A hand-turned tap handle on an outdoor transformer is locked by a sprung pin that drops into a dial. The operator lifts the pin by a knob to turn the handle.

Datum: top of the handle's foot, which is 4 thick.
- Dial: from −9 to −6, with holes of 7
- Barrel on the foot: bore 10 from −4 to 22, then a roof 2 thick with a hole of 6.2
- Spring: 9.4 outside, 8.0 inside, works between the pin and the roof; 19 long at rest, 4 N there and 7 N when lifted
- Knob: M6, 10 high, screwed on above the barrel; it rests on the barrel at 24
- Lift: 5, then a firm stop that spares the spring
- Raised, the pin must not stand out below the foot
- Side load: 2.2 N m on the handle, 44 from its axis, so 50 N
- Rain and frost, seldom used
- 600 a year

A pin that may sit for years in the rain must still slide in its steel barrel, so I turn it from brass, which doesn't rust.

The nose, 6 across, reaches through the dial's full 3 of depth, with 0.5 a side in the hole of 7. Lifted by 5, its tip is level with the foot's underside and 2 clear of the dial.

The collar, 9.8 across and 7 long, guides the pin in the bore of 10 and carries the spring at 3 up. The shank of 7.5 passes inside the spring. It ends at 17, so after 5 of lift its shoulder meets the roof at 22 and the spring isn't crushed. The stem of 6 goes through the roof to the knob's thread.

Sideways, 50 N acts 3.5 below the collar. On the nose that is 50 x 3.5 / 21.2 = 8 MPa, so strength doesn't decide the size.

The part in CadQuery (millimetres):

```python
"""Lock pin."""

import cadquery as cq

EDGE = 0.5  # chamfer on turned edges and at the mouths of threads
TAP_BOSS_H = 36
HANDLE_T = 4
HANDLE_FOOT_Z = 41
LOCK_LIFT = 5
LOCK_NOSE = 6
BARREL_H = 24
BARREL_ROOF = 2
KNOB_H = 10
LOCK_BORE, LOCK_STEM, LOCK_PLAY = 10, 6, 0.2
LOCK_COLLAR_H = 3
LOCK_SHANK = 7.5
LOCK_SHOULDER = BARREL_H - BARREL_ROOF - LOCK_LIFT


def turned(points):
    """A piece turned about z from its (radius, height) profile."""
    return cq.Workplane("XZ").polyline(points).close().revolve(360, (0, 0, 0), (0, 1, 0))


nose, collar, shank, stem = LOCK_NOSE / 2, (LOCK_BORE - LOCK_PLAY) / 2, LOCK_SHANK / 2, LOCK_STEM / 2
tip, top = TAP_BOSS_H - HANDLE_FOOT_Z - HANDLE_T, BARREL_H + KNOB_H

result = turned([(0, tip), (nose - 0.6, tip), (nose, tip + 0.6), (nose, -HANDLE_T), (collar, -HANDLE_T), (collar, LOCK_COLLAR_H), (shank, LOCK_COLLAR_H),
               (shank, LOCK_SHOULDER), (stem, LOCK_SHOULDER), (stem, top - EDGE), (stem - EDGE, top), (0, top)])
```
